An auger lies in a steel trough under a pellet hopper. This part closes the trough's drive end and holds the auger's bearing plate and motor.

From the auger's axis, y to the rear and z up:

- The trough's outside runs through (-46.5, 40.6), (-15.9, -25), (10.4, -25) and (76, 40.6). It is 2 mm steel and is welded to this part.
- The hopper's rear wall has its inner face at y 76, also for welding.
- The auger, 38 mm across, must draw out through this part for service.
- The bearing plate, 64 × 74 × 8 mm, lies on the outer face. M5 screws hold it at (22, -27) and (-22, 27), ending 5 mm beyond its inner face.
- In a jam each screw pulls with up to 540 N.
- No screw may stand in the pellets.
- Dry and dusty. 300 a year.

The screws decide the thickness. They reach 5 mm past the bearing plate, so a 5 mm plate gives each M5 thread a full diameter of engagement, and the ends finish flush with the trough's inside. In 2 mm sheet they would need nuts, one of them among the pellets. Mild steel welds to the trough and is painted with it.

The outline follows the trough and stands 3 to 6 mm past its sloping front, which leaves a ledge for the weld. The rear edge meets the hopper's wall at y 76. The bottom goes down to z -38, so 11 mm of steel lies below the centre of the lower screw.

A 41 mm hole lets the 38 mm auger out with 1.5 mm all round. The plate is laser-cut, and only the two M5 holes need tapping.

The part in OpenSCAD (millimetres):

```openscad
// Throat end. From the auger's axis, x runs to the rear and y up (the brief's y and z). The outer face lies on z = 0.

$fn = 96;

THIN = 2;
PLATE = 5;
HOPPER_W = 256;
HOPPER_IN = HOPPER_W / 2 - THIN;
AUGER_Y = 50;
TUBE_D = 45;
THROAT_R = 25;
THROAT_FRONT = 65;
THROAT_BACK = 45;
THROAT_TOP = (HOPPER_IN - AUGER_Y - THROAT_R * tan(THROAT_BACK / 2)) * tan(THROAT_BACK) - THROAT_R;
THROAT_LIP = -THROAT_R * tan(THROAT_FRONT / 2) - (THROAT_TOP + THROAT_R) / tan(THROAT_FRONT);
MOTOR_BOLTS = [[22, -27], [-22, 27]];


module end() {
    translate([0, 0, -PLATE])
        linear_extrude(PLATE)
            difference() {
                offset(r = 1)
                    offset(delta = -1)
                        polygon([
                            [-16, -38],
                            [HOPPER_IN - AUGER_Y, -38],
                            [HOPPER_IN - AUGER_Y, THROAT_TOP],
                            [THROAT_LIP - 3, THROAT_TOP]
                        ]);
                circle(d = TUBE_D - 2 * THIN);
                for (p = MOTOR_BOLTS)
                    translate(p)
                        circle(d = 5);
            }
}

end();
```
